Our drum shade has a thin sheet wall, and this part keeps each of its rims round. There are two per shade, so 20,000 a year.

Measured from the shade's axis, the wall's inner face is at radius 244.9, and 0.1 mm of double-sided tape lies between wall and hoop. The wall is 0.5 mm thick with 0.3 mm of linen outside. A 12.7 mm wide cloth tape, 0.3 mm thick, is then stuck on from outside and turned 215 degrees round the rim. At least 2 mm of it must remain below the turn, to hold the linen's edge down. The upper hoop also rests on three 5 mm steel spokes that end at radius 243.8, and is fixed to them. The whole shade weighs about 7 N.

The cloth tape limits the thickness. Round a 4 mm wire with wall and linen on it, 215 degrees uses about 9.9 mm of tape and leaves 2.8 mm for the linen. With 5 mm wire only 0.9 mm would be left. So I use 4 mm, the thicker of these two that still lets the tape do its work.

The centreline radius is then 244.9 − 0.1 − 2 = 242.8 mm. A plain round section gives the tape a smooth edge to turn over and gives the spokes a small crossing to weld at.

The material is mild steel wire, rolled to a full circle and butt welded, which needs no tooling of its own. Both hoops are the same part. They are painted white after welding, so they don't show as dark lines through the shade.

The model, in OpenSCAD:

```openscad
// Hoop. Rolled wire, butt welded.

$fn = 96;

SHADE_D = 492;
CLOTH_T = 0.3;
WALL_T = 0.5;
HOOP_WIRE = 4;
TAPE_T = 0.1;
COVER_R = SHADE_D / 2 - 2 * CLOTH_T;
WALL_R = COVER_R - WALL_T;
HOOP_R = WALL_R - TAPE_T - HOOP_WIRE / 2;

rotate_extrude($fn = 360)
    translate([HOOP_R, 0])
        circle(d = HOOP_WIRE, $fn = 96);
```
